- Carries the main switch of a plasma cleaner, sunk into the cabinet's front so that nothing passing by can knock or turn the handle.
- Cabinet skin: 1 mm steel with an opening 149 wide and 119 mm high. The part sits behind it.
- Switch, front half: a plate 97 x 100 mm with a rotary handle. Together they stand 48 mm in front of the mounting face, and fingers must get round the handle from the sides.
- Switch, rear half: a body 92 mm square and 62 mm deep behind the mounting face. An 8 mm shaft and four M4 screws, on a 78 mm square, join the halves.
- The body carries 400 V. The front must stay closed to fingers.
- Load: the twist of a hand.
- 60 a year, indoors at 15 to 35 °C.

The handle stands 48 mm high and has to stay behind the skin. The mounting face therefore lies 55 mm back, which leaves 7 mm in front of the handle.

The recess is an open box of 1 mm DC01, laser cut with four walls bent forward. Inside it measures 149 x 119 mm, the same as the skin's opening, so its walls carry on from the cut edge without a step. The box is welded to the back of the skin and powder coated with the cabinet. Beside the switch plate 26 mm stays free on each side for fingers.

The back has a 14 mm hole for the shaft and four 4.5 mm holes for the screws. The switch plate covers all five, so no finger reaches the 400 V side from the front. The screws clamp the sheet between the switch's two halves, and it needs no threads of its own.

The part in CadQuery (millimetres):

```python
"""Switch recess."""

import cadquery as cq

SKIN = 1
FOLD = 2 * SKIN  # outside radius of a fold
RECESS_W, RECESS_H, RECESS_DEEP = 149, 119, 55
SWITCH_HOLES = 78
CLEARANCE = {3: 3.4, 4: 4.5, 5: 5.5, 6: 6.6, 8: 9}  # ISO 273, medium


def folded(span, length, depth, t):
    """A sheet with two flanges folded to -z, at the ends of its span in x."""
    inside = (
        cq.Workplane("XY")
        .box(span - 2 * t, length, depth - t)
        .edges("|Y and >Z")
        .fillet(t)
        .translate((0, 0, -(depth + t) / 2))
    )
    channel = (
        cq.Workplane("XY")
        .box(span, length - 5 * t, depth)
        .edges("|Y and >Z")
        .fillet(2 * t)
        .translate((0, 0, -depth / 2))
        .cut(inside)
    )
    ears = (
        cq.Workplane("XY", origin=(0, 0, -depth))
        .pushPoints([(s * (span - t) / 2, 0) for s in (-1, 1)])
        .rect(t, length - 2 * (t + 0.2))
        .extrude(depth - 2.5 * t)
    )
    return channel.union(ears)


def pan(w, h, depth, t):
    """A sheet with its outer face on z = 0 and four flanges folded to -z, corner to corner."""
    ends = folded(h, w, depth, t).rotate((0, 0, 0), (0, 0, 1), 90)
    return folded(w, h, depth, t).union(ends)


recess = (
    pan(RECESS_W + FOLD, RECESS_H + FOLD, RECESS_DEEP, SKIN)
    .faces(">Z")
    .workplane(origin=(0, 0, 0))
    .hole(14)
    .faces(">Z")
    .workplane(origin=(0, 0, 0))
    .rarray(SWITCH_HOLES, SWITCH_HOLES, 2, 2)
    .hole(CLEARANCE[4])
)

result = recess
```
